A toy taxi's body is folded by a child round a finished drive base, without glue or tools. 10,000 a year, supplied flat, within an A4 sheet.

Datum: floor z = 0, centreline x = 0, nose y = 0 (mm).
- Base: 37.7 wide, y 0.65 to 85.6.
- Side studs: 3.3 across at y 3.7 and 80.8, and ovals 12 × 3.8 at y 41.4, all at z 13.
- Nose studs: 4.4 across at x ±11.3, z 19.6. Tail stud: 4.4 at x 0, z 15.4.
- Side and nose heads start 0.7 off the base's wall, the tail's at y 87.4. Each overhangs its neck by 0.35, below on the sides, above at nose and tail.
- 1.5 axles cross at y 10 and 72.5, z 12.25.
- The solar panel, y 1.9 to 24.9, stays uncovered. Behind it a gap runs to y 26.8, down to z 21.3.
- Rear bumpers leave 16.6 free between them and reach up to z 12.4.
- At the nose a grille, up to 9.7 wide, stands out between the studs, and a ledge below them reaches up to z 13.1.
- Height: at most 60.
- It must read as a taxi, with windows.

It must arrive flat and hold itself shut, so I make one die-cut blank of 0.6 mm card, which leaves 0.1 mm under the side and nose heads. Sides, windscreen and tail fold down from the roof, and two flaps fold round the nose onto its studs.

Each cabin corner has three tabs, from side, end panel and side in turn. They back each other without slots, and the studs do the holding. Each hole is 0.1 mm smaller than its head and shifted 0.3 mm away from the overhang. The card is sprung aside to pass the head, then falls back behind it.

The windscreen leans 15 degrees and ends in a tongue that drops into the gap behind the panel. The tail's 16 mm tongue hangs between the bumpers. Notches 4.6 mm wide, open below, let the sides pass over the axles with about 1.5 mm on each side. The roof stands at 53.5 mm.

The part in CadQuery (millimetres):

```python
"""Card body. One blank: sides, windscreen and tail fold down from the roof, and two flaps fold round the nose."""

import cadquery as cq
from math import cos, dist, radians, sin, tan

FRONT_Y, WHEELBASE = 10, 62.5
REAR_Y = FRONT_Y + WHEELBASE
CARD, FOLD_GAP = 0.6, 0.05
FOLD_R = CARD
FOLD_OUT = FOLD_R + CARD
HALF_W, SILL_Z, BONNET_Z, ROOF_Z = 19.5, 9.5, 24.5, 53.5
ROOF_FRONT, ROOF_REAR, SCREEN_RAKE, TAIL_LEAN = 33.4, 86, 15, 2
SCREEN_TABS = ((1.4, 5.8), (6.4, 23.8), (24.4, 29))
TAIL_TABS = ((6, 11.2), (11.8, 27.2), (27.8, 35))
TAB_L, TAB_SLANT, TAB_RELIEF = 3.2, 0.6, 0.3
TAB_ROOT = CARD + FOLD_GAP + FOLD_OUT
SCREEN_FOOT, SCREEN_TONGUE, SCREEN_TONGUE_X = 29, 32.3, 17.3
TAIL_FOOT, TAIL_TONGUE, TAIL_TONGUE_X = 40.2, 43.3, 8
SCREEN_WINDOW, SCREEN_WINDOW_AT, WINDOW_R = (28.5, 12.2), 10.1, 2
SIDE_WINDOW_Z, SIDE_WINDOW_REAR, PILLAR = (36, 49.6), 49.2, 5.7
PORTHOLE_D, PORTHOLE_X, PORTHOLE_AT = 8.5, 10.5, 11.2
NOTCH_W, NOTCH_TOP = 4.6, 14.8
FLAP_X, FLAP_Z, SILL_FRONT = 5.1, 13.3, 0.2
BARB, STUD_GRIP = 0.35, 0.1
HOLE_SHIFT = BARB - STUD_GRIP / 2
LAMP_D = 4.4
LAMP_X = 11.3
LAMP_Z = 19.6
STUD_D = 3.3
STUD_YS = (3.7, 80.8)
STUD_Z = 13
OVAL = (12, 3.8)
OVAL_Y = 41.4
TAIL_STUD_D = 4.4
TAIL_STUD_Z = 15.4


def stud_hole(panel, x, y, size, barb):
    """The card's hole for a stud's head of that size, whose barb points along (1) or against (-1) the panel's y."""
    hole = cq.Workplane(panel).moveTo(x, y - barb * HOLE_SHIFT)
    if isinstance(size, tuple):
        hole = hole.ellipse(*((v - STUD_GRIP) / 2 for v in size))
    else:
        hole = hole.circle((size - STUD_GRIP) / 2)
    return hole.extrude(-CARD)


def end_plane(y, way, lean):
    """The outer face of windscreen (way -1) or tail (way 1): x across, y down the panel from the roof's edge."""
    return cq.Plane((0, y, ROOF_Z), (way, 0, 0), (0, way * cos(radians(lean)), sin(radians(lean))))


SCREEN, TAIL = end_plane(ROOF_FRONT, -1, SCREEN_RAKE), end_plane(ROOF_REAR, 1, TAIL_LEAN)
SIDE = cq.Plane.named("YZ", (HALF_W, 0, 0))
ROOF = cq.Plane.named("XY", (0, 0, ROOF_Z))
NOSE = cq.Plane.named("XZ")


def behind(end, down, depth=0.0):
    """(y, z) of a place so far down an end panel and so deep behind its face."""
    point = end.toWorldCoords((0, down, -depth))
    return point.y, point.z


def level(end, z, depth=0.0):
    """(y, z) of the place at height z that lies so deep behind an end panel's face."""
    return behind(end, (z - ROOF_Z + depth * end.zDir.z) / end.yDir.z, depth)


def crease(panel, a, b, angle=90):
    """Folds the card inward along a to b, with the panel on the left."""
    a, b = panel.toWorldCoords(a), panel.toWorldCoords(b)
    along = (b - a).normalized()
    return (
        cq.Workplane(cq.Plane(a, along, along.cross(panel.zDir)))
        .moveTo(0, -CARD)
        .rect((b - a).Length, CARD, centered=False)
        .revolve(angle, (0, -FOLD_OUT, 0), (1, -FOLD_OUT, 0))
    )


def tab(panel, a, b):
    """A corner tab, folded square to its panel."""
    width = dist(a, b)
    start, end = panel.toWorldCoords(a), panel.toWorldCoords(b)
    along = (end - start).normalized()
    normal = along.cross(panel.zDir)
    flange = (
        cq.Workplane(cq.Plane(end + (normal - panel.zDir) * FOLD_OUT, along * -1, normal))
        .polyline([(0, 0), (width, 0), (width - TAB_SLANT, TAB_L), (TAB_SLANT, TAB_L)])
        .close()
        .extrude(-CARD)
    )
    return crease(panel, a, b).union(flange)


roof_x, tab_x, inside_x = HALF_W - FOLD_OUT, HALF_W - TAB_ROOT, HALF_W - CARD - FOLD_GAP
screen_top, tail_top = (FOLD_OUT * tan(radians(90 - lean) / 2) for lean in (SCREEN_RAKE, TAIL_LEAN))
roof_front, roof_rear, eaves = ROOF_FRONT + screen_top, ROOF_REAR - tail_top, ROOF_Z - FOLD_OUT


def side_edge(end, tabs):
    """The side's edge at one corner, from the top: set back where it has a tab, flush between."""
    upper, middle, lower = tabs
    return [
        *(behind(end, s, TAB_ROOT) for s in upper),
        behind(end, middle[0] + TAB_RELIEF),
        behind(end, middle[1] - TAB_RELIEF),
        *(behind(end, s, TAB_ROOT) for s in lower),
    ]


def end_edge(top, tabs):
    """An end panel's edge, from the top: it covers the side's tabs and is set back for its own."""
    upper, middle, lower = tabs
    return [(0, top), (roof_x, top), (HALF_W, top + TAB_RELIEF), (HALF_W, upper[1] - TAB_RELIEF),
            (tab_x, middle[0]), (tab_x, middle[1]), (HALF_W, lower[0] + TAB_RELIEF)]


front, rear = side_edge(SCREEN, SCREEN_TABS), side_edge(TAIL, TAIL_TABS)

# roof
body = (
    cq.Workplane(ROOF)
    .polyline([(0, roof_front), (roof_x, roof_front), (roof_x, roof_rear), (0, roof_rear)])
    .close()
    .extrude(-CARD)
    .union(crease(ROOF, (roof_x, roof_front), (roof_x, roof_rear)))
    .union(crease(ROOF, (0, roof_front), (roof_x, roof_front), 90 - SCREEN_RAKE))
    .union(crease(ROOF, (roof_x, roof_rear), (0, roof_rear), 90 - TAIL_LEAN))
)

# side, with its window, stud holes and axle notches
low, high = SIDE_WINDOW_Z
window_start = level(SCREEN, low, PILLAR)
window = (
    cq.Sketch()
    .polygon([window_start, (SIDE_WINDOW_REAR, low), (SIDE_WINDOW_REAR, high), level(SCREEN, high, PILLAR), window_start])
    .vertices()
    .fillet(WINDOW_R)
)
notches = (
    cq.Workplane(SIDE)
    .pushPoints([(FRONT_Y, SILL_Z), (REAR_Y, SILL_Z)])
    .slot2D(2 * (NOTCH_TOP - SILL_Z), NOTCH_W, 90)
    .extrude(-CARD)
)
side = (
    cq.Workplane(SIDE)
    .polyline([
        (roof_front, eaves), *front, level(SCREEN, BONNET_Z, CARD), (FOLD_OUT, BONNET_Z), (FOLD_OUT, FLAP_Z),
        (SILL_FRONT, FLAP_Z - TAB_RELIEF), (SILL_FRONT, SILL_Z),
        level(TAIL, SILL_Z), behind(TAIL, TAIL_TABS[2][1] + 3 * TAB_RELIEF), *rear[::-1],
        behind(TAIL, TAIL_TABS[0][0] - TAB_RELIEF, CARD + FOLD_GAP), (roof_rear, eaves),
    ])
    .close()
    .extrude(-CARD)
    .cut(cq.Workplane(SIDE).placeSketch(window).extrude(-CARD))
    .cut(stud_hole(SIDE, OVAL_Y, STUD_Z, OVAL, -1))
    .cut(notches)
)
for y in STUD_YS:
    side = side.cut(stud_hole(SIDE, y, STUD_Z, STUD_D, -1))
body = body.union(side)
for a, b in (front[0:2], front[4:6], rear[1::-1], rear[:3:-1]):
    body = body.union(tab(SIDE, a, b))

# nose flap, on its headlamp
flap = (
    cq.Workplane(NOSE)
    .moveTo(FLAP_X, FLAP_Z)
    .rect(roof_x - FLAP_X, BONNET_Z - FLAP_Z, centered=False)
    .extrude(-CARD)
    .edges("|Y and <X")
    .fillet(0.5)
    .cut(stud_hole(NOSE, LAMP_X, LAMP_Z, LAMP_D, 1))
)
body = body.union(crease(SIDE, (FOLD_OUT, BONNET_Z), (FOLD_OUT, FLAP_Z))).union(flap)

# windscreen; its tongue catches behind the solar panel's edge
edge = [*end_edge(screen_top, SCREEN_TABS), (HALF_W, SCREEN_FOOT), (SCREEN_TONGUE_X, SCREEN_FOOT),
        (SCREEN_TONGUE_X, SCREEN_TONGUE), (0, SCREEN_TONGUE)]
screen_window = (
    cq.Sketch()
    .push([(0, SCREEN_WINDOW_AT)])
    .rect(*SCREEN_WINDOW)
    .reset()
    .vertices()
    .fillet(WINDOW_R)
)
screen = (
    cq.Workplane(SCREEN)
    .polyline([(-x, s) for x, s in reversed(edge)])
    .close()
    .extrude(-CARD)
    .cut(cq.Workplane(SCREEN).placeSketch(screen_window).extrude(-CARD))
)
body = body.union(screen).union(tab(SCREEN, *[(-tab_x, s) for s in SCREEN_TABS[1][::-1]]))

# tail; its tongue hangs between the rear bumpers
tail = (
    cq.Workplane(TAIL)
    .polyline([
        *end_edge(tail_top, TAIL_TABS), (HALF_W, TAIL_TABS[2][1]), (inside_x, TAIL_TABS[2][1] + TAB_RELIEF),
        (inside_x, TAIL_FOOT), (TAIL_TONGUE_X, TAIL_FOOT), (TAIL_TONGUE_X, TAIL_TONGUE), (0, TAIL_TONGUE),
    ])
    .close()
    .moveTo(PORTHOLE_X, PORTHOLE_AT)
    .circle(PORTHOLE_D / 2)
    .extrude(-CARD)
)
body = body.union(tail).union(tab(TAIL, *[(tab_x, s) for s in TAIL_TABS[1]]))

# the other half, and the hole for the tail stud
body = body.mirror("YZ", union=True)
body = body.cut(stud_hole(TAIL, 0, (ROOF_Z - TAIL_STUD_Z) / cos(radians(TAIL_LEAN)), TAIL_STUD_D, -1))

result = body
```
